Keep wash water out of the gap between a robot's turret and its upper arm. There is one such gap on each side of the shoulder, so 600 pieces a year.

- Turret side: a flat face 131 mm across, with a spigot 126 mm across and 5.5 mm high on it. The part is fixed here.
- Arm side: a polished steel track 131.8 mm across, parallel to that face and 10 mm from it.
- The arm turns through 210° at up to 285°/s.
- Hot jets from outside to IP69, foam, fats and grease. Food lies below, so a torn piece must be easy to see.
- Nothing may stand out beyond the 131 mm barrel.
- Drag must stay small, and the part must follow a few tenths of a millimetre of movement in the gap.

A solid ring squeezed across the gap would drag hard and lose contact as the gap moves. I split the job: a stiff body fills most of the gap, and a thin lip does the sealing.

The body is bonded on the spigot with a bore of 126.1 mm. It is 131 mm outside, flush with the barrel, and 7.2 mm high. Above it an undercut frees a lip about 0.9 mm thick that leans outward. Free, it stands 10.5 mm high, so the track bends it back by 0.5 mm and it can follow the gap. I estimate about 0.05 N per mm of contact, to be tested. A jet from outside enters the undercut and presses the lip on to the track. That groove must be rinsed out, which is the price of a lip that flexes.

Blue food-grade NBR bears fats and grease, and shows up in food. It is pressed in a two-plate mould; the soft lip strips out of its undercut.

CAD program (CadQuery, mm):

```python
"""Shoulder seal ring."""

import cadquery as cq

LIP_BEND = 0.5
BOND = 0.1
SHOULDER = dict(d=131, face=57, fork=67, ring=126)


def profile(points, plane="XZ"):
    """A closed polygon on the plane, for revolving or extruding."""
    return cq.Workplane(plane).polyline(points).close()


seam = SHOULDER

inner, outer, gap = (seam["ring"] + BOND) / 2, seam["d"] / 2, seam["fork"] - seam["face"]
lip = [
    (inner + 0.9, gap - 2.6),
    (inner + 0.9, gap - 2),
    (outer - 0.4, gap + LIP_BEND - 0.6),
    (outer - 1.1, gap + LIP_BEND),
    (inner, gap - 1.6),
]
seal = profile([(inner, 0), (outer, 0), (outer, gap - 2.8)] + lip).revolve(360, (0, 0, 0), (0, 1, 0))

result = seal
```
